Copper wire of 0.71 mm is wound 70 times round a steel motor tooth, and at each end of the tooth something must insulate the wire from the steel and keep the coil in shape at 140 °C. From the motor's axis, the tooth is 8 mm wide between 25.9 and 39 mm, widens inward to 9.8 mm at 25 mm, ends at a 48 mm bore that must stay free, and has a 1.5 mm hole at 39.6 mm. A ring of 82.2 mm inside diameter lies on the steel outside this part, at one end of the motor a circuit board rests on it 11.5 mm above the steel, and the coil's two ends rise to that board at 37.5 mm, 3 mm to each side of the middle. Each motor has 24, so 288,000 are needed a year.

PPS with 40% glass stands 140 °C and the pull of the wire, and the number pays for an injection mould.

The wire crosses a saddle 4 mm high and as wide as the tooth, with its top corners rounded to 1.5 mm so that the enamel isn't bent over an edge. A 7 mm flange holds the coil on the bore side; it starts at 24.2 mm from the axis, 0.2 clear of the bore. The outer flange is 16 mm wide and 11.5 mm high, because its top is also the seat of the board. It ends at 40.9 mm, just inside the ring.

Two slots in the outer flange, 1.4 mm wide at the foot and opening upward, let the ends of the wire out while the coil is wound. The ends then rise 1.5 mm in front of the flange, where the slots don't guide them, so a comb must hold them in line as the board is put on. A tapered peg of 1.35 mm goes 2 mm into the tooth's hole and places the cap; the coil then holds it down. One round peg doesn't keep the cap from turning, and with the 0.075 mm that the peg can shift in its hole, a turn of 0.9° would use up the 0.2 mm to the bore, so the winding machine must grip the inner flange in line with the tooth until the coil holds it. The flanges and slots are drafted, so that the cap leaves the mould in one direction.

The part in CadQuery (millimetres):

```python
"""End cap."""

import math
import cadquery as cq

STATOR_BORE = 48
TOOTH_W = 8
SHOE_X = 25.9
YOKE_X = 39
SHOE_TIP = (25, 4.9)
CAP_PEG_X = 39.6
CAP_PEG_D = 1.5
PEG_PLAY = 0.15
SADDLE_H, SADDLE_R, CAP_INNER_H, CAP_OUTER_H, CAP_OUTER_R, CAP_OUTER_W = 4, 1.5, 7, 11.5, 40.9, 16
TAIL_AT = (37.5, 3)

nose = STATOR_BORE / 2 + 0.2

# the saddle that the wire is laid over
saddle = (
    cq.Workplane("XY", origin=(SHOE_X - 0.5, 0, 0))
    .box(YOKE_X - SHOE_X + 1, TOOTH_W, SADDLE_H, centered=(False, True, False))
    .edges("|X and >Z")
    .fillet(SADDLE_R)
)

nose_x = math.sqrt(nose**2 - SHOE_TIP[1] ** 2)
inner = (
    cq.Workplane("XY")
    .moveTo(nose_x, -SHOE_TIP[1])
    .lineTo(SHOE_TIP[0], -SHOE_TIP[1])
    .lineTo(SHOE_X, -TOOTH_W / 2)
    .lineTo(SHOE_X, TOOTH_W / 2)
    .lineTo(*SHOE_TIP)
    .lineTo(nose_x, SHOE_TIP[1])
    .threePointArc((nose, 0), (nose_x, -SHOE_TIP[1]))
    .close()
    .extrude(CAP_INNER_H, taper=1)
)

outer_x = math.sqrt(CAP_OUTER_R**2 - (CAP_OUTER_W / 2) ** 2)
outer = (
    cq.Workplane("XY")
    .moveTo(YOKE_X, -CAP_OUTER_W / 2)
    .lineTo(outer_x, -CAP_OUTER_W / 2)
    .threePointArc((CAP_OUTER_R, 0), (outer_x, CAP_OUTER_W / 2))
    .lineTo(YOKE_X, CAP_OUTER_W / 2)
    .close()
    .extrude(CAP_OUTER_H, taper=0.6)
)

cap = saddle.union(inner).union(outer)

# slots for the ends of the wire
for y in (TAIL_AT[1], -TAIL_AT[1]):
    slot = (
        cq.Workplane("YZ", origin=(YOKE_X - 1, y, SADDLE_H + 1))
        .polyline([(-0.7, 0), (0.7, 0), (1, CAP_OUTER_H), (-1, CAP_OUTER_H)])
        .close()
        .extrude(5)
    )
    cap = cap.cut(slot)

peg_r = (CAP_PEG_D - PEG_PLAY) / 2
peg = (
    cq.Workplane("XZ", origin=(CAP_PEG_X, 0, 0))
    .polyline([(0, -2), (CAP_PEG_D / 2 - 0.25, -2), (peg_r, 0), (peg_r, 1), (0, 1)])
    .close()
    .revolve(360, (0, 0), (0, 1))
)

result = cap.union(peg)
```
